Cables rise through a steel tube in the middle of a robot's swing axis, and rub at its mouths as the robot turns 165° each way. Each mouth needs a liner.

Depths are from the mouth's face, on the tube's axis.
- The seat is 88 in bore and 32 deep, with a chamfer that opens to 91 at the face. Beyond it the tube is 85 in bore.
- The seat has a groove of 89.4 diameter, from 21.8 to 28 deep.
- The tube's outside at the mouth is 98, and a shaft seal is slipped over it, so the liner may not stand out past that.
- The cable bundle is 31 thick. Leave at least 75 clear.
- It is fitted by hand, without tools or glue, and stays put when cables are pulled.
- 400 a year.

Cables sliding on an edge want a smooth, slippery material, and a push-in fit wants a springy one. Acetal is both. For 400 simple rings a year, turning from tube avoids a mould.

A barb near the inner end stands 0.45 proud of the 88 seat and springs into the groove. Going in, it is pressed inward by that much. Behind the barb the outside is necked to 87.9, so it slides in freely, and the wall there is about 2 mm. A taper from 86.8 at the end leads it in.

A closed ring couldn't be fitted by hand. Its whole barb end would have to shrink by 0.45 / 44, about 1%: 14 mm² of section, at a modulus of 2800 N/mm², presses on the seat with 2π × 14 × 28, about 2500 N, and at a friction of 0.2 takes 500 N just to slide. So twelve evenly spaced slots, 2 wide, are sawn from the inner end to 6 mm from the flange, and their edges are broken. The fingers between them bend instead. Each is 16 long from the slots' end to the barb. For the 12 next to the barb its curved section, 20 wide and 2 thick, has a second moment of about 18 mm⁴; in the other 4 it thickens to 3.3, and counts as about 36 mm⁴. So 2800 × 0.45 / (12³ / (3 × 18) + (16³ − 12³) / (3 × 36)), about 23 N, bends it far enough. That strains it by about 1%, which acetal takes. All twelve press with about 280 N, and with the taper's slope of 0.19 and the friction they go in with a push of 280 × (0.19 + 0.2), about 110 N. The 80 bore, where the cables rub, stays whole.

A flange 97 across and 6 thick rests on the tube's face and stays inside the 98 limit. The bore narrows to 80 at the mouth and opens outward in slanted steps, so the cables meet no sharp corner. The length inside the tube is 29, short of the seat's end.

The model, in build123d:

```python
"""Tube liner."""

from build123d import *

def spun(profile):
    """A profile (r, z) turned about z."""
    return Solid.revolve(Face(Wire.make_polygon([(r, 0, z) for r, z in profile])), 360, Axis.Z)


BARB_AT = 22  # behind each mouth, a liner's barb of 0.45 springs into a groove
LINER_NECK = 87.9
SLOTS, SLOT_W, SLOT_END = 12, 2, -6  # sawn from the inner end, edges broken; the fingers between them bend as the barb goes in
TUBE_LINER = [(42, -29), (43.4, -29), (44.45, -BARB_AT - 1.5), (44.45, 0), (48.5, 0), (48.5, 5), (47.5, 6), (44, 6), (41.2, 4.5), (40, 1), (40, -4), (42, -10)]


def hoop(inner, outer, lo, hi):
    return spun([(inner / 2, lo), (outer / 2, lo), (outer / 2, hi), (inner / 2, hi)])


with BuildPart() as liner:
    add(spun(TUBE_LINER))
    add(hoop(LINER_NECK, 100, -BARB_AT, 0), mode=Mode.SUBTRACT)
    add([Rot(0, 0, 360 * k / SLOTS) * Solid.make_box(20, SLOT_W, 30 + SLOT_END, Plane((30, -SLOT_W / 2, -30))) for k in range(SLOTS)], mode=Mode.SUBTRACT)

result = liner.part
```
